- Keeps water out of a drone's controller box at IPX7: 1 m of water, about 10 kPa.
- Lies in a groove 2 mm wide and 1.15 deep in the box's flat face. A flat metal cover closes onto that face, metal to metal.
- Groove centreline, corners as (x, y, radius), mirrored about y = 0: (-41.6, 17.7, 5.2), (-18.2, 17.7, 2.7), (-18.2, 25.9, 5.2), (18.2, 25.9, 5.2), (18.2, 17.7, 2.7), (26.8, 17.7, 2.7), (26.8, 25.9, 5.2), (66.9, 25.9, 5.2), (66.9, 17.7, 2.7), (79.9, 17.7, 5.2).
- The cover comes off when the motor is changed.
- -20 to 55 °C outside, warmer at the box.
- 4,000 a year.

The groove fixes the path; the section is mine to choose. A round cord of 1.5 mm stands 0.35 mm proud of the 1.15 mm groove, so the cover squeezes it by 0.35 / 1.5 = 23%. Its area is 1.77 mm² in a groove of 2.3 mm², or 77% full. Rubber does not compress, so it needs that room for the cover to close metal to metal.

Silicone stays soft at -20 °C and bears the box's heat. I mould the cord as a closed ring in the groove's own shape. It has no joint to leak, and it lies in the 2.7 mm corners by itself while the cover is lowered. The mould parts half way up the cord, so any flash is at its sides and off the two sealing faces.

The part in CadQuery (millimetres):

```python
"""Cover seal. A round cord about z = 0, moulded to the shape of its groove."""

import cadquery as cq

ROOM_X = (-39.7, -16.3, 16.3, 28.7, 65, 78)  # where the controller's room widens and narrows
ROOM_NARROW, ROOM_WIDE, ROOM_R, PIER_R = 15.8, 24, 3.3, 4.6
SEAL_OFFSET = 1.9
SEAL_CORD = 1.5


def rounded(corners):
    """A closed wire from corners (x, y, radius)."""
    bends = []
    for before, corner, after in zip([corners[-1], *corners[:-1]], corners, [*corners[1:], corners[0]]):
        p, r = cq.Vector(*corner[:2]), corner[2]
        bends.append((p + (cq.Vector(*before[:2]) - p).normalized() * r,
                      p + (cq.Vector(*after[:2]) - p).normalized() * r))
    outline = cq.Workplane("XY").moveTo(bends[-1][1].x, bends[-1][1].y)
    for start, end in bends:
        outline = outline.lineTo(start.x, start.y).tangentArcPoint((end.x, end.y), relative=False)
    return outline.close()


def mirrored(half):
    """The corners of an outline that is symmetric about x, from those above it."""
    return [*half, *[(x, -y, *r) for x, y, *r in reversed(half)]]


def room_corners(grow=0.0):
    """The controller's room, which narrows where the screws stand; grown to reach the groove's centreline."""
    a, b, c, d, e, f = ROOM_X
    narrow, wide, out, pier = ROOM_NARROW + grow, ROOM_WIDE + grow, ROOM_R + grow, PIER_R - grow
    return mirrored([(a - grow, narrow, out), (b - grow, narrow, pier), (b - grow, wide, out), (c + grow, wide, out), (c + grow, narrow, pier),
                     (d - grow, narrow, pier), (d - grow, wide, out), (e + grow, wide, out), (e + grow, narrow, pier), (f + grow, narrow, out)])


path = rounded(room_corners(SEAL_OFFSET))
start = cq.Plane(origin=path.val().startPoint(), xDir=(0, 0, 1), normal=path.val().tangentAt(0))

result = cq.Workplane(start).circle(SEAL_CORD / 2).sweep(path)
```
